Two upright guide rods in a lift column need a second support near their foot, and a sliding depth stop needs a floor to fall on.
- Datum: the lead screw's axis, x toward the column's front, z 0 at the top of the plate in which the rods stand; mm.
- Rods: 8 mm, at y ±29. Lead screw: 8 mm, turning freely.
- Top face at z 35. Two bushes of 14 mm outside diameter land on it round the rods, with 300 N together.
- A belt pulley below reaches up to z 19.
- Column: inner face of the front wall at x 27.5; its rib, 6.5 wide at y 0, ends in a half round at x 21.25 and may be drilled. Half width inside is 42 at x −12 and more in front, up to inner corners of radius 16 that leave the front wall flat only to y ±32.
- Yearly need: 1,400.

With the rods already seated at z 0, a second close-fitting hole at z 27 to 35 holds their direction as well as their place. So the holes are 8.02, only 0.02 over the rods, and that calls for milling in 6061-T6.

Eight millimetres of thickness keep the underside 8 above the pulley and leave room for an M4 thread in the front edge. That single screw comes through the column's rib and carries the 300 N in shear: 300 / 8.8 = 34 MPa. The rods keep the plate level, so a second screw is not needed.

The front is notched to sit against the rib's back. The sides reach y ±39, so the 14 mm bushes land fully on metal. The lead screw passes a 10 mm hole with 1 all round.

The part in build123d (millimetres):

```python
"""Rod plate. Here z 0 is its underside, which lies at z 27 from the brief's datum."""

import math
from build123d import *

LEAD_IN = 0.4  # chamfer at the top of the rod holes
SLIP = 0.02
PITCH = {2.5: 0.45, 3: 0.5, 4: 0.7, 5: 0.8, 6: 1, 8: 1.25}
FACE_X = 30
FACE_WALL = 2.5
INNER_X = FACE_X - FACE_WALL
RIB_AT, RIB_R = (24.5, 0), 3.25  # middle and radius of the rib's round end
RIB_BACK = RIB_AT[0] - RIB_R
ROD_D = 8
ROD_Y = 29
RODS = [(0, -ROD_Y), (0, ROD_Y)]
ROD_PLATE_T = 8
SCREW_D = 8
UP = (0, 0, 1)
OUTWARD = (1, 0, 0)


def tan(degrees):
    return math.tan(math.radians(degrees))


def facing(way, *points):
    """Places at these points whose z points that way."""
    return [Location(Plane(point, z_dir=way)) for point in points]


def level(z, points, way=UP):
    return facing(way, *[(x, y, z) for x, y in points])


def outline(corners):
    """A flat outline through corners (x, y, radius)."""
    points, ends = [Vector(x, y) for x, y, _ in corners], []
    with BuildSketch() as flat:
        with BuildLine():
            for before, corner, after, (*_, radius) in zip(points[-1:] + points, points, points[1:] + points[:1], corners):
                back, on = (before - corner).normalized(), (after - corner).normalized()
                length = radius / tan(back.get_angle(on) / 2)
                ends.append((corner + back * length, corner + on * length))
                if radius:
                    TangentArc(*ends[-1], tangent=-back)
            for (_, start), (end, _) in zip(ends, ends[1:] + ends[:1]):
                Line(start, end)
        make_face()
    return flat.sketch


def both_sides(corners):
    """Corners listed from front to rear on the +y side, and their mirror images."""
    return corners + [(x, -y, radius) for x, y, radius in corners[::-1]]


def slab(flat, z0, z1, mode=Mode.ADD, taper=0):
    """Extrudes an outline from z0 to z1; with a taper it narrows toward z1."""
    face = (Pos(0, 0, z0) * flat).faces()[0]
    face = face if face.normal_at().Z * (z1 - z0) > 0 else -face
    extrude(face, amount=abs(z1 - z0), taper=taper, mode=mode)


def turned(points):
    """A solid of revolution about z through points (diameter, z)."""
    with BuildPart() as part:
        with BuildSketch(Plane.XZ):
            Polygon(*[(d / 2, z) for d, z in points], align=None)
        revolve(axis=Axis.Z)
    return part.part


def holes(places, d, depth, lead=0):
    """Holes that go in against each place's z, with a 45 degree lead-in or countersink."""
    mouth = [(d + 2 * lead, 0.5), (d + 2 * lead, 0), (d, -lead)] if lead else [(d, 0.5)]
    cutter = turned([(0, -depth), (0, 0.5), *mouth, (d, -depth)])
    with Locations(*places):
        add(cutter, mode=Mode.SUBTRACT)


def pilot_depth(size, depth):
    return depth + math.ceil(3 * PITCH[size])


def tapped(places, size, depth):
    """Blind metric threads with their tap drill."""
    holes(places, size, depth)
    holes(places, size - PITCH[size], pilot_depth(size, depth))


def plate_front(notch):
    """Corners of a plate's front, with a notch for the rib."""
    return [(notch, 6, 5.2), (INNER_X, 6, 0.8), (INNER_X, 31.5, 2), (18, 39, 8)]


with BuildPart() as plate:
    slab(outline(both_sides([*plate_front(RIB_BACK), (-12, 39, 10)])), 0, ROD_PLATE_T)
    holes(level(ROD_PLATE_T, [(0, 0)]), SCREW_D + 2, ROD_PLATE_T)
    holes(level(ROD_PLATE_T, RODS), ROD_D + SLIP, ROD_PLATE_T, LEAD_IN)
    tapped(facing(OUTWARD, (RIB_BACK, 0, ROD_PLATE_T / 2)), 4, 9)

result = plate.part
```
